- Guides a 20 mm anodised spindle at the top of an aluminium post, and is the stop on which the upper part of the arm comes to rest.
- Datum: the post's top face, z = 0. The post is 30 mm outside with a 24 mm bore. Two grooves in that bore, 24.6 mm across and 1.5 mm wide, start 6 and 11 mm below the top.
- The upper part has a foot 31 mm across with a 20 mm bore. Fully down, it must rest at z = 1.5.
- Motion by hand: 30 mm of lift, 90° of swivel each way.
- Load: up to 85 N sideways; 50 N down on the stop.
- Liquid wiped or spilt on the spindle must not run down into the post.
- Made 60 times a year; no greasing.

One turned acetal piece does all three jobs: it guides, it stops and it carries a wiper. Seat and bore are cut in one chucking.

The body is 24.1 mm across and 16 mm long, a 0.1 mm press in the post. It spans both grooves, and the plastic sets into them, which keeps the bush from working out as the spindle is pulled up. The bore is turned to 20.2 mm and closes to about 20.1 mm. Sideways pressure is 85/(20 × 16) = 0.27 MPa.

A flange 31.5 mm across and 1.5 mm thick puts the stop at its height and covers the whole foot. Near the top, a groove 21.7 mm across and 1.3 mm wide takes a nitrile O-ring of 20 × 1 mm. Pressed in, the groove closes with the bore to about 21.6 mm and leaves the cord 0.8 mm, so the ring is squeezed on the spindle and wipes it. A taper at the lower end starts the press.

The model, in FreeCAD:

```python
"""Upper bush."""

import FreeCAD as App
import Part
from FreeCAD import Vector

Z = Vector(0, 0, 1)
BUSH_SEAT = 24
BUSH_FIT, BUSH_BORE, BUSH_L, BUSH_FLANGE, BUSH_FLANGE_T = 0.1, 20.2, 16, 31.5, 1.5  # pressed in, the bore closes by the fit
WIPER_GROOVE = 21.7
WIPER_Z = (-3.3, -2)


def upper_bush_profile():
    b, r, f = BUSH_BORE / 2, (BUSH_SEAT + BUSH_FIT) / 2, BUSH_FLANGE / 2
    return [(b, -BUSH_L), (r - 0.5, -BUSH_L), (r, 1 - BUSH_L), (r, 0), (f, 0), (f, BUSH_FLANGE_T), (b + 0.6, BUSH_FLANGE_T), (b, BUSH_FLANGE_T - 0.6)]


points = [Vector(x, 0, z) for x, z in upper_bush_profile()]
profile = Part.Face(Part.makePolygon(points + points[:1]))
bush = profile.revolve(Vector(0, 0, 0), Z, 360)
groove = Part.makeCylinder(WIPER_GROOVE / 2, WIPER_Z[1] - WIPER_Z[0], Vector(0, 0, WIPER_Z[0]), Z)
bush = bush.cut(groove)

result = bush
Part.show(result)
```
